- Purpose: keeps feet from reaching under a mower's cutting deck, and slides over humps so that they lift the deck.
- Datum: the flat underside of the deck's plastic rim.
- Two vertical holes, 264 mm apart along the direction of travel: 4.46 mm for the first 6 mm, then about 4.6 mm, up to a boss top 15 mm above the datum.
- Toothed push-on washers for a 4.5 mm rod go on above the bosses.
- A spinning disc passes over the middle. Its lowest point is 1 mm above the datum.
- At the lowest setting the ground is 15 mm below the datum.
- Load: 30 N upward in the middle, a little over the deck's whole weight.
- Wet grass and stones; 80,000 a year.

One length of 4.5 mm wire with both ends bent up does the whole job, and the washers hold it from above. Its axis runs 7 mm below the rim. That leaves 5.7 mm under the disc and 5.7 mm over the ground at the lowest setting.

As a beam on two supports it sees 30 x 264 / 4 = 1,980 N mm, or 1,980 / 8.95 = 221 MPa, which drawn 304 wire carries. It bends up by about 3 mm, so the disc stays clear.

The bend radius is also 7 mm, so each leg becomes straight exactly at the rim and the curve stops the rod from sliding further up. The same curve leads the front end over humps. The legs end 18 mm above the rim: 15 for the boss and 3 for the washer. Stainless wire needs no coating, which stones would scrape off.

The part in build123d (millimetres):

```python
"""Inner rod. It lies along y with its middle at the origin; z = 0 is its axis, 7 mm below the underside of the deck's rim."""

from build123d import *

CUT_Z = 70
PAN_Z = CUT_Z - 5  # the guard's rim lies below blades, screws and discs
RODS, ROD_D, ROD_Z, ROD_LEG = [(139, -394, -130), (165, -377, -157)], 4.5, PAN_Z - 7, 25  # x, from y, to y
ROD_BEND = PAN_Z - ROD_Z
SIDE = Plane.YZ  # u = y, v = z, its normal points to the left flank
k = 0

half = (RODS[k][2] - RODS[k][1]) / 2
with BuildPart() as rod:
    with BuildLine(SIDE):
        FilletPolyline((-half, ROD_LEG), (-half, 0), (half, 0), (half, ROD_LEG), radius=ROD_BEND)
    with BuildSketch(Plane((0, -half, ROD_LEG))):
        Circle(ROD_D / 2)
    sweep()

result = rod.part
```
